A sliding battery tray leaves a robot through the back of its conical lower shell, and this part closes the opening; 12 are made a year. Heights are from the shell's rim, distances from its vertical axis. The shell's outer radius falls from 238 mm at the rim to 202.5 mm at 82 mm, then turns inward to 193.6 mm at 85.5 mm. The opening is 202 mm wide and 83.5 mm high, open at the rim, with 10 mm upper corners. The tray's floor is 3 mm thick, with its upper face at 2 mm. Below it, the chassis has M5 threads 78 mm to each side and 196 mm behind the axis, which should hold the tray down too. A distance sensor behind the centre looks out 17 mm up and needs a window of 34 × 13 mm. It looks 30° downward, and sits in a holder glued inside the door. The door is wiped with disinfectant, and a technician opens it from outside.

The door has to continue a cone, clamp a tray and look like the shell round it. Printed in white PA12, the 3 mm skin and its two clamping posts are one piece. A skin formed on the shell's own mould would need no new tool, but its posts would have to be bonded on.

The edge follows the opening with a 1 mm gap, so the door is 200 mm wide and 82.5 mm high. Its flat top cuts the skin where the shell turns inward, and would leave a lip that thins to nothing at a radius of 193 mm and prints ragged. The lip therefore ends at a radius of 196 mm, where it is still 1.2 mm thick. In the two rounded corners it would thin to nothing even so, and there it is cut straight across, 174 mm behind the axis.

Each post is 15 mm in diameter and stands on the tray over an M5 thread. A 10 mm socket runs down it to a seat 6 mm thick. The screw goes in from above through the sloping skin, and one pair of screws holds both door and tray. An M5 × 16 passes 6 mm of seat and 3 mm of tray, which leaves 7 mm for the chassis thread. Each socket opens upward through the skin, between 51 and 74 mm up, and disinfectant would run in and stand on the screw, where no cloth reaches. A removable white silicone plug, 10.5 mm in diameter and cut flush with the slope, therefore closes it. The plug reaches down to 41 mm, 10 mm below the lowest point of the socket's mouth, so that it grips all round. A wood screw turned into it pulls it out, and as that leaves a hole, a new plug goes in afterwards.

The sensor's window is a plain slot, 17 mm above the rim.

The part in FreeCAD (millimetres):

```python
"""Battery door."""

import math
import FreeCAD as App
import Part
from FreeCAD import Vector

WALL = 3
FLARE_Z, FLARE_H = 116, 108  # the shell: its rim's height over the floor, and its own height
FLARE = [(238, 0), (202.5, 82, 5), (193.6, 85.5, 3), (193.2, 99, 6), (189, FLARE_H, 5), (0, FLARE_H)]
RANGER_Z = 133
RANGER_SEAT = 214
RANGER_SLOT = (34, 13)
BAY, BAY_EDGE, BAY_GAP = (202, 83.5, 10), 158, 1  # the battery bay's mouth in the back of the flare: width, height and corner
BAY_SCREWS, BAY_POST, BAY_SEAT = [(-78, 196), (78, 196)], (15, 10), 6  # they hold the bay's door and the tray
BAY_LIP = (196, 174)  # where the door's upper lip ends: its radius, and its distance behind the axis in the corners
PLATE_Z = 109
PLATE_T = 6
DECK_Z = PLATE_Z + PLATE_T
TRAY_T = 3
BATTERY_Z = DECK_Z + TRAY_T
CLEAR = {3: 3.4, 4: 4.5, 5: 5.5, 6: 6.6, 8: 9}


def beside(rows, gap):
    """The outline that runs a gap to the left of this one, with its corner radii."""
    ways = [(Vector(*b[:2]) - Vector(*a[:2])).normalize() for a, b in zip(rows, rows[1:])]
    out = []
    for row, a, b in zip(rows, [ways[0], *ways], [*ways, ways[-1]]):
        point = Vector(*row[:2]) + Vector(-a.y - b.y, a.x + b.x) * (gap / (1 + a.dot(b)))
        out.append((point.x, point.y, *(r - gap * math.copysign(1, a.cross(b).z) for r in row[2:])))
    return out


def rounded_line(rows):
    points = [Vector(row[0], 0, row[1]) for row in rows]
    edges, last = [], points[0]
    for before, corner, after, row in zip(points, points[1:], points[2:], rows[1:]):
        radius = row[2]
        a = (before - corner).normalize()
        b = (after - corner).normalize()
        half = a.getAngle(b) / 2
        start = corner + a * (radius / math.tan(half))
        middle = corner + (a + b).normalize() * (radius / math.sin(half) - radius)
        end = corner + b * (radius / math.tan(half))
        edges.append(Part.LineSegment(last, start).toShape())
        edges.append(Part.Arc(start, middle, end).toShape())
        last = end
    edges.append(Part.LineSegment(last, points[-1]).toShape())
    return edges


def lining(rows):
    """The inner outline of a shell, level with the outer one at the rim."""
    (r0, h0), (r1, h1, *corner), *rest = beside(rows, WALL)
    return [(r0 - h0 * (r1 - r0) / (h1 - h0), 0), (r1, h1, *corner), *rest]


def solid_of(rows):
    """All that an outline encloses as it goes round the axis."""
    first, last = (Vector(row[0], 0, row[1]) for row in (rows[0], rows[-1]))
    foot = Vector(0, 0, first.z)
    edges = rounded_line(rows)
    edges.append(Part.LineSegment(last, foot).toShape())
    edges.append(Part.LineSegment(foot, first).toShape())
    return Part.Face(Part.Wire(edges)).revolve(Vector(0, 0, 0), Vector(0, 0, 1), 360)


def ranger_slot():
    """The slot in the back of the flare."""
    length, width = RANGER_SLOT
    r, x, y, z = width / 2, (length - width) / 2, RANGER_SEAT, RANGER_Z - FLARE_Z
    wire = Part.Wire([
        Part.LineSegment(Vector(-x, y, z - r), Vector(x, y, z - r)).toShape(),
        Part.Arc(Vector(x, y, z - r), Vector(x + r, y, z), Vector(x, y, z + r)).toShape(),
        Part.LineSegment(Vector(x, y, z + r), Vector(-x, y, z + r)).toShape(),
        Part.Arc(Vector(-x, y, z + r), Vector(-x - r, y, z), Vector(-x, y, z - r)).toShape(),
    ])
    return Part.Face(wire).extrude(Vector(0, 30, 0))


def bay_mouth(gap):
    """Open toward the flare's rim."""
    width, high, corner = BAY
    mouth = Part.makeBox(width - 2 * gap, 100, 2 * (high - gap), Vector(gap - width / 2, BAY_EDGE, gap - high))
    return mouth.makeFillet(corner - gap, [e for e in mouth.Edges if e.BoundBox.YLength > 1])


foot, (post, socket) = BATTERY_Z - FLARE_Z, BAY_POST
flare = solid_of(FLARE)
posts = [Part.makeCylinder(post / 2, BAY[1], Vector(x, y, foot)).common(flare) for x, y in BAY_SCREWS]
part = flare.cut(solid_of(lining(FLARE)))
part = part.fuse(posts)
part = part.common(bay_mouth(BAY_GAP))
part = part.cut(Part.makeCylinder(BAY_LIP[0], FLARE_H))  # further in, the lip would thin to nothing
part = part.cut(Part.makeBox(BAY[0], 2 * BAY_LIP[1], FLARE_H, Vector(-BAY[0] / 2, -BAY_LIP[1], 0)))
part = part.cut(ranger_slot())
for x, y in BAY_SCREWS:
    part = part.cut(Part.makeCylinder(CLEAR[5] / 2, FLARE_H, Vector(x, y, 0)))
    seat = foot + BAY_SEAT
    part = part.cut(Part.makeCylinder(socket / 2, FLARE_H - seat, Vector(x, y, seat)))  # a silicone plug closes each socket

result = part.removeSplitter()
Part.show(result)
```
